Design the cutting blade for a scraper plane that takes fine shavings from veneer; 2,000 a year go out with the tool. It slides between guides 74.4 mm apart, and the trade's width of 73 mm is fixed. A flat bed supports its back down to 5 mm above the edge, a lip presses its front 22 mm above the edge, and a screw tip 5.5 mm across presses it at up to 78.5 mm. Thickness may be 1.5 to 2.5 mm, and the top must stay within 125 mm of the edge. Drag reaches 150 N, toward the bed, and the owner sharpens the edge and turns a hook on it with a hand burnisher.

The hook settles the steel: it must bend under a burnisher and still wear well. O1 tool steel tempered to 52 HRC is a compromise; at full hardness the edge would chip instead of turning.

Thickness is 1.6 mm. With 5 mm unsupported, 150 N bends a section of 73 x 1.6 mm to 150 x 5 / 31 = 24 MPa, so nothing thicker is needed. The length of 112.5 mm leaves 34 mm above the highest screw position, most of which can be used up in sharpening.

The outline is a plain rectangle, laser cut from annealed strip. Faces and bevel are ground after hardening, which removes scale and distortion. The 45 degree bevel is on the back, so the edge lies on the front face, where the hook is turned.

The part in OpenSCAD (millimetres):

```openscad
// Blade. It lies on its front face, with the edge on the x axis.

$fn = 96;

blade_width = 73;
blade_length = 112.5;
blade_thick = 1.6;
bevel = 45;  // on the back, toward the bed; the blade is spring tempered, and the user burnishes the hook

module blade() {
    // the profile's x runs along y, and its y along z
    rotate([90, 0, 90])
        linear_extrude(height = blade_width, center = true)
            polygon([
                [0, 0],
                [blade_length, 0],
                [blade_length, blade_thick],
                [blade_thick / tan(bevel), blade_thick],
            ]);
}

blade();
```
